- Holds one end of a drone's battery tray and keeps the packs from sliding; one at each end.
- Datum: deck top, and the upright plane where the packs' room ends. x points away from the packs, y across.
- Tray: 2 mm sheet, underside 4 mm above the deck. A tongue 120 mm wide reaches 4 mm past the plane.
- Two packs side by side, 180 mm wide in all and 3.8 kg together, rest on the tray. A 3 g jolt lengthwise gives 112 N.
- M3 rivet nuts in the deck at x = 8, y = ±50; their heads are 7 mm across and 0.5 mm high.
- A cable grommet starts at x = 9.5 within y = ±18.5. A fuse holder starts at x = 16 within y = ±27.
- 80 a year.

One printed PA12 bar does both jobs, and its pocket needs no second part.

It is 140 mm long, so it meets both packs, and 18 mm high, which puts 12 mm of wall in front of them. The wall is 4 mm thick, with its top edge chamfered to lead the packs in.

The pocket takes the tray's tongue with 0.4 mm of play in height and depth. The tray drops into place with its two stops and needs no screws of its own.

At each end a foot 10 mm high reaches out to x = 13.5 and carries an M3 screw into the rivet nut. A shallow recess underneath clears the nut's head, so the foot lies flat on the deck. Between the feet the bar is only 6.5 mm thick. At full depth it would sit on the cable grommet; this way it clears it by 3 mm.

CAD program (build123d, mm):

```python
"""Pack stop. Carries one end of the tray in its pocket, and stops the packs."""

from build123d import *

ARM_Z = 235
M3 = 3
FIT = 0.4
RIVET_NUT_HEAD = (7, 0.5)
CLAMP_H = 36
PLATE_T = 1.5
DECK_TOP = ARM_Z + CLAMP_H / 2 + PLATE_T
FLOOR_T = 2
PACK_L = 200
TRAY_Z = DECK_TOP + 4
TRAY_TONGUE = 120
PACK_ROOM = PACK_L + 4
STOP_L, STOP_W, STOP_H, STOP_SEAT, STOP_SCREW = 140, 13.5, 18, 10, (110, 50)
LOW = (Align.CENTER, Align.CENTER, Align.MIN)
CUT = Mode.SUBTRACT


def block(x0, x1, y0, y1, z0, z1, mode=Mode.ADD):
    with Locations(((x0 + x1) / 2, (y0 + y1) / 2, (z0 + z1) / 2)):
        Box(abs(x1 - x0), abs(y1 - y0), abs(z1 - z0), mode=mode)


def rod(d, start, way, length, mode=Mode.ADD):
    with Locations(Plane(origin=start, z_dir=way)):
        Cylinder(d / 2, length, align=LOW, mode=mode)


def bore(d, start, way, length):
    rod(d, start, way, length, CUT)


z = TRAY_Z - DECK_TOP
with BuildPart() as p:
    block(0, STOP_W, -STOP_L / 2, STOP_L / 2, 0, STOP_H)
    chamfer(p.edges().filter_by(Axis.Y).group_by(Axis.Z)[-1].sort_by(Axis.X)[0], 1.5)
    block(4, STOP_W, -STOP_L / 2, STOP_L / 2, STOP_SEAT, STOP_H, CUT)
    block(6.5, STOP_W, 6 - STOP_SCREW[1], STOP_SCREW[1] - 6, 0, STOP_H, CUT)
    block(0, 4 + FIT, -TRAY_TONGUE / 2 - 2 - FIT, TRAY_TONGUE / 2 + 2 + FIT, z, z + FLOOR_T + FIT, CUT)
    for s in (1, -1):
        bore(M3 + FIT, (STOP_SCREW[0] - PACK_ROOM / 2, s * STOP_SCREW[1], 0), (0, 0, 1), STOP_SEAT)
        bore(RIVET_NUT_HEAD[0] + FIT, (STOP_SCREW[0] - PACK_ROOM / 2, s * STOP_SCREW[1], 0), (0, 0, 1), RIVET_NUT_HEAD[1] + 0.2)

result = p.part
```
